A prosthetic hand plugs into an arm socket and is locked by 20 balls of 3 mm. This ring backs the balls, and frees them when turned. Heights are from the plug's end face, angles about its axis.
- Balls: centres at 5.9, first at 2°, then every 18°. Locked: 35.86 mm over them. After +9°: inside the 35 mm cage.
- It turns on a 24.6 mm sleeve, between the cage floor at 4.4 and a fixed ring at 10.2. Up to 7.6 the cage's bore is 29.96 mm, with a 0.7 mm chamfer at its top.
- The fixed ring has four 2.3 mm slots on radius 14.7, 90° apart. The first's centreline runs from 263.2° to 275.8°; they limit the turn.
- A 2 mm pin in the hand, radius 14.7, end at 13, sweeps above the slots. One stop must leave it 340°.
- Four return springs, 3.5 × 10.8, lie tangentially at radius 14.1, height 10.2, at 45° and every 90°.
- Pull on the hand: 350 N. 100 a year.

The balls press on this ring at 20 small spots while it slides under them, so it is stainless 420, turned, hardened and ground on the track. The track is 35.86 − 6 = 29.86 mm across. Half a ball pitch away, 20 scallops go 0.53 mm deeper. There the balls measure 34.8 mm over and lie inside the cage.

Above the cage wall the ring widens to a 34.9 mm flange, 2.5 mm thick. It gives room for the spring windows, which take the lower half of each spring and leave a 0.8 mm floor at their outer ends. The windows' corners are relieved for the cutter.

Four pegs, 2.2 mm wide, stand in the slots and end the 9° turn. Three stop at 12.2, under the sweeping pin. The fourth rises to 14.1 and overlaps the pin by 1.1 mm. With the pin's own width it blocks 20°, which leaves 340°.

The part in CadQuery (millimetres):

```python
"""Race ring."""

import math
import cadquery as cq

WRIST_RANGE = (-175, 165)
PIN_D = 2
LEAD_IN = 0.3
PLUG_D = 35.86
BALLS = 20
BALL_D = 3
BALL_Z = 5.9
BALL_FROM = 2
STEM_D = 22
CAGE_TOP = 7.6
CAGE_FLOOR = BALL_Z - BALL_D / 2
CAGE_SLEEVE_D = 24.6
PLUG_PLAY = 0.1
RING_FROM = 10.2
QUARTERS = 4
SMALL_CORNER = 0.8
RACE_D, RACE_BORE, RACE_TOP, RACE_FROM, RACE_CORNER = 34.9, CAGE_SLEEVE_D + PLUG_PLAY, RING_FROM - PLUG_PLAY, CAGE_FLOOR + PLUG_PLAY, 0.5
LOCK_TURN, SCALLOP_R, SCALLOP_AT = 180 / BALLS, 1.6, 16   # turned by half a pitch, the race ring lets the balls sink into its scallops
PEG_WIDTH = 2.2
PEG_TOP = 12.2
STOP_PEG_TOP = 14.1
LOCK_SPRING = (3.5, 0.7, 10.8, 11.7)   # outside, wire, fitted and free length: the four turn the race ring home with 0.6 N m, and 2.1 when it is open
LOCK_SPRING_FROM = 45
LOCK_WINDOW_R = 16.1
LOCK_WINDOW_DEPTH = 1.8
WRIST_STOP_R = 14.7


def spin(outline):
    """A solid of revolution about z from corners (diameter, z)."""
    return cq.Workplane("XZ").polyline([(d / 2, z) for d, z in outline]).close().revolve(360, (0, 0, 0), (0, 1, 0))


def polar(r, angle):
    return r * math.cos(math.radians(angle)), r * math.sin(math.radians(angle))


def arc_slot(z, r, start, sweep, width):
    inner, outer, end = r - width / 2, r + width / 2, start + sweep
    return (
        cq.Workplane("XY", origin=(0, 0, z))
        .moveTo(*polar(outer, start))
        .threePointArc(polar(outer, start + sweep / 2), polar(outer, end))
        .tangentArcPoint(polar(inner, end), relative=False)
        .tangentArcPoint(polar(inner, start), relative=False)
        .tangentArcPoint(polar(outer, start), relative=False)
        .close()
    )


TRACK_D = PLUG_D - 2 * BALL_D
WRIST_STOP_WAY = 90
DEAD_ANGLE = 360 + WRIST_RANGE[0] - WRIST_RANGE[1]
PEG_SWEEP = DEAD_ANGLE - 4 * math.degrees(math.asin((PIN_D + PEG_WIDTH) / 4 / WRIST_STOP_R))
PEG_WAYS = [WRIST_STOP_WAY + WRIST_RANGE[1] + DEAD_ANGLE / 2 + 360 / QUARTERS * k for k in range(QUARTERS)]


def peg_outline(way):
    return arc_slot(RACE_TOP, WRIST_STOP_R, way - PEG_SWEEP / 2, PEG_SWEEP, PEG_WIDTH)


def lock_window(z):
    """Each lock spring lies half in the race ring and half in the fixed ring above it; the cutter runs into the windows' corners."""
    half, inward = LOCK_SPRING[2] / 2, 0.7 * SMALL_CORNER
    length = LOCK_WINDOW_R - STEM_D / 2 + 2.5
    plane = cq.Workplane("XY", origin=(0, 0, z))
    corners = (
        plane.pushPoints([(LOCK_WINDOW_R - inward, side * (half - inward)) for side in (1, -1)])
        .circle(SMALL_CORNER)
        .extrude(-LOCK_WINDOW_DEPTH)
    )
    return (
        cq.Workplane("XY", origin=(0, 0, z))
        .center(LOCK_WINDOW_R - length / 2, 0)
        .rect(length, 2 * half)
        .extrude(-LOCK_WINDOW_DEPTH)
        .union(corners)
    )


# holds the balls out in the groove of the arm's socket; only its rim shows
race = spin([(RACE_BORE, RACE_FROM + LEAD_IN), (RACE_BORE + 2 * LEAD_IN, RACE_FROM), (TRACK_D, RACE_FROM), (TRACK_D, CAGE_TOP - RACE_CORNER), (TRACK_D + 2 * RACE_CORNER, CAGE_TOP),
             (RACE_D, CAGE_TOP), (RACE_D, RACE_TOP), (RACE_BORE, RACE_TOP)])

scallops = (
    cq.Workplane("XY", origin=(0, 0, CAGE_TOP))
    .polarArray(SCALLOP_AT, BALL_FROM - LOCK_TURN, 360, BALLS)
    .circle(SCALLOP_R)
    .extrude(RACE_FROM - CAGE_TOP)
)
race = race.cut(scallops)

window = lock_window(RING_FROM)
for k in range(QUARTERS):
    race = race.cut(window.rotate((0, 0, 0), (0, 0, 1), LOCK_SPRING_FROM + 360 / QUARTERS * k))

for k, way in enumerate(PEG_WAYS):
    race = race.union(peg_outline(way).extrude((PEG_TOP if k else STOP_PEG_TOP) - RACE_TOP))

result = race
```
